On a vacuum gripper, a small caliper locks the swivel by gripping a disc above the gripper's housing. A post must hold the caliper's mounting plate up from the housing. Heights are from the middle of the disc, and radii from the swivel's axis.

- The steel housing's flat top is at -75 mm.
- The underside of the caliper's steel mounting plate is at -22 mm.
- The brake pulls with 1.2 kN in either direction, along the disc's edge, at radius 80 and height 0.
- A swivelling end stop sweeps past inside. Below the mounting plate it reaches out to radius 68.2 and down to -35 mm.
- Quantity: 40 a year.

The brake's pull bends the post sideways, so its width along the disc's edge matters most. It is laser-cut from 20 mm S355 and welded to the housing and to the mounting plate.

The post fills radii 70 to 90. This puts its middle under the pads' pull, so that braking hardly twists it, and leaves 1.8 mm to the passing stop.

It is 53 mm high. The foot is 40 mm wide and 22 mm high: at the weld, 1.2 kN × 75 mm = 90 N m gives 17 N/mm². Above the foot it narrows to 24 mm, where 64 N m gives 33 N/mm². The step is on one side only.

CAD program (FreeCAD, mm):

```python
"""Brake post."""

import math
import FreeCAD as App
import Part
from FreeCAD import Vector

JAW = 14
NECK_FOOT = -75
BRAKE_POST_R, BRAKE_POST_T, BRAKE_PLATE_T = 70, 20, 8


def plate_outline(points):
    """A polygon through (x, y) or (x, y, corner radius)."""
    corners, turns, edges = [Vector(p[0], p[1], 0) for p in points], [], []
    for before, here, after, point in zip(corners[-1:] + corners[:-1], corners, corners[1:] + corners[:1], points):
        come, go = (here - before).normalize(), (after - here).normalize()
        radius, half = sum(point[2:]), come.getAngle(go) / 2
        cut = radius * math.tan(half)
        middle = here + (go - come).normalize() * (radius / math.cos(half) - radius)
        turns.append((here - come * cut, middle, here + go * cut, radius))
    for (start, middle, end, radius), following in zip(turns, turns[1:] + turns[:1]):
        if radius:
            edges.append(Part.Arc(start, middle, end).toShape())
        edges.append(Part.LineSegment(end, following[0]).toShape())
    return Part.Face(Part.Wire(edges))


top = -JAW - BRAKE_PLATE_T
profile = plate_outline([(-20, NECK_FOOT), (20, NECK_FOOT), (20, NECK_FOOT + 22, 2), (4, NECK_FOOT + 22, 2), (4, top), (-20, top)])
# Profile x runs along Y and profile y along Z
profile.Placement = App.Placement(Vector(BRAKE_POST_R, 0, 0), App.Rotation(Vector(1, 1, 1), 120))

result = profile.extrude(Vector(BRAKE_POST_T, 0, 0))
Part.show(result)
```
